The right half of an observation drone's fuselage skin; 120 a year. Lengths y run from the nose tip, heights z from the floor.
- Meets the left half on the centre plane, a nose cap at y 14 and a tail cone at y 1460, all flush outside. Frames are bonded inside at y 244, 745 and 1340.
- Follows the given streamlined surface: half width 60 at y 130, 99 at y 460, 41 at y 1400.
- Leaves room for flush fittings: above z 322 from y 268 to 1025; in the belly at y 298–358 (below z 200), 556–734 (below z 222), 901–935 (below z 217), 1098–1158 (below z 253) and 1199–1315 (below z 271). The last three edges rise toward the tail at 8°, 9° and 8°; their heights hold at mid-length.
- Carries 41 N m of vertical bending at y 735, from the batteries in a 3.8 g pull-up.
- Rain that gets inside must leave at the low points, y 285, 420 and 752.
- Outdoor use in sun, −10 to 40 °C.

At 120 a year a one-sided forming tool pays, and a half body without undercuts leaves it freely. The shell is therefore vacuum-formed from 2 mm ASA, which stands sunlight, and thins to about 1.47 mm.

All openings are routed afterwards, with 10.5 mm corner radii so that no sharp corner starts a crack. The weakest stretch lies between the top and belly openings, where only a band from z 222 to 322 is left. Its section modulus is 1.47 × 100² / 6 = 2,450 mm³, so 41 N m gives 17 MPa even without help from the bonded fittings. ASA yields at around 40 MPa, but the bare band would buckle first: with a modulus of 2,000 MPa, a flat strip held along both edges does so at about 24 × 0.9 × 2,000 × (1.47 / 100)² = 9 MPa, and free edges are weaker still. The band therefore needs the fittings above and below it, which hold its edges and double the section's depth. The shell mustn't carry the batteries before they are bonded in, and the first glued fuselage must be loaded to 3.8 g to see that these edges stay straight.

The edge stops 0.08 mm short of the centre plane, which leaves a thin glue gap to the other half. Three 4 mm holes, 13 mm beside the seam, drain the belly.

The model, in CadQuery:

```python
"""Right shell."""

import math
import cadquery as cq

ROUND = 0.552  # fullness of a quarter circle
HULL = [(0, 5, 226, 236, 231), (20, 16, 214, 247, 231), (60, 35, 203, 270, 235), (130, 60, 194, 305, 246), (230, 83, 189, 344, 262), (340, 95, 187, 372, 274),
        (460, 99, 187, 388, 282), (600, 99, 189, 395, 287), (750, 95, 194, 394, 291), (900, 83, 208, 386, 297), (1050, 66, 232, 376, 305), (1200, 52, 256, 371, 314),
        (1400, 41, 283, 370, 327), (1600, 35, 303, 373, 338), (1670, 33.5, 306.5, 373.5, 340), (1715, 32, 308, 372, 340)]
HULL_FULL = (0.58, 0.64)  # above and below the widest line
HULL_STATIONS = (0, 20, 60, 95, 130, 180, 230, 285, 340, 400, 460, 530, 600, 675, 750, 825, 900, 975, 1050, 1125, 1200, 1300, 1400, 1500, 1600, 1670, 1715)
NOSE_SEAM = 14
TAIL_SEAM = 1460
SHELL_WALL = 1.47
# Notches: y0, y1, z, slope, way
DECK, KEEL, BELLY = (268, 1025, 322, 0, 1), (298, 358, 200, 0, -1), (556, 734, 222, 0, -1)
ANTENNA_PORT, LEG_PORT, COOLER_PORT, NOTCH_R = (901, 935, 217, 8, -1), (1098, 1158, 253, 9, -1), (1199, 1315, 271, 8, -1), 10.5
NOTCH_DEPTH = 120
DRAIN_D = 4
DRAIN_X = 13
DRAIN_YS = (285, 420, 752)
SKIN_GAP = 0.08


def oval(y, half, z0, z1, mid, full):
    """A section across y, of four cubic quarters."""
    return cq.Wire.assembleEdges([
        cq.Edge.makeBezier([
            cq.Vector(s * half, y, mid),
            cq.Vector(s * half, y, mid + k * (z - mid)),
            cq.Vector(s * k * half, y, z),
            cq.Vector(0, y, z),
        ])
        for z, k in zip((z1, z0), full) for s in (1, -1)
    ])


def girth(y):
    """Half width, belly, crown and widest line at y, on curves that never overshoot the rows."""
    k = min(max(sum(row[0] <= y for row in HULL) - 1, 0), len(HULL) - 2)
    rate = lambda i: [(v - u) / (HULL[i + 1][0] - HULL[i][0]) for u, v in zip(HULL[i], HULL[i + 1])]
    slope = lambda i: [2 * p * q / (p + q) if p * q > 0 else 0 for p, q in zip(rate(max(i - 1, 0)), rate(min(i, len(HULL) - 2)))]
    h = HULL[k + 1][0] - HULL[k][0]
    t = (y - HULL[k][0]) / h
    return [(1 + 2 * t) * (1 - t) ** 2 * a + t * (1 - t) ** 2 * h * p + t * t * (3 - 2 * t) * b + t * t * (t - 1) * h * q
            for a, b, p, q in zip(HULL[k], HULL[k + 1], slope(k), slope(k + 1))][1:]


def hull_section(y, inset=0):
    """The hull's outline at y, set in by inset."""
    half, belly, crown, mid = girth(y)
    slopes = [abs(b - a) for a, b in zip(girth(y - 0.5), girth(y + 0.5))]
    d = [inset * math.hypot(1, slope) for slope in slopes]
    share = min(1, y / 230, max(0, (1600 - y) / 600))  # round at the nose and at the tail's end
    return oval(y, half - d[0], belly + d[1], crown - d[2], mid, [ROUND + (k - ROUND) * share for k in HULL_FULL])


def hull(inset=0):
    return cq.Workplane(obj=cq.Solid.makeLoft([hull_section(y, inset) for y in HULL_STATIONS]))


def opening(notch):
    """What a notch takes out of the skin."""
    y0, y1, z, slope, way = notch
    return (
        cq.Workplane("XY")
        .box(300, y1 - y0, NOTCH_DEPTH)
        .edges("|X")
        .fillet(NOTCH_R)
        .translate((0, 0, way * NOTCH_DEPTH / 2))
        .rotate((0, 0, 0), (1, 0, 0), slope)
        .translate((0, (y0 + y1) / 2, z))
    )


NOTCHES = (DECK, KEEL, BELLY, ANTENNA_PORT, LEG_PORT, COOLER_PORT)


def half_shell():
    side = cq.Workplane("XY", origin=(SKIN_GAP, NOSE_SEAM, 0)).box(200 - SKIN_GAP, TAIL_SEAM - NOSE_SEAM, 500, centered=False)
    shell = hull().intersect(side).cut(hull(SHELL_WALL))
    for notch in NOTCHES:
        shell = shell.cut(opening(notch))
    # drains, through the belly only
    drains = cq.Workplane("XY").pushPoints([(DRAIN_X, y) for y in DRAIN_YS]).circle(DRAIN_D / 2).extrude(230)
    return shell.cut(drains)


result = half_shell().mirror("YZ")
```
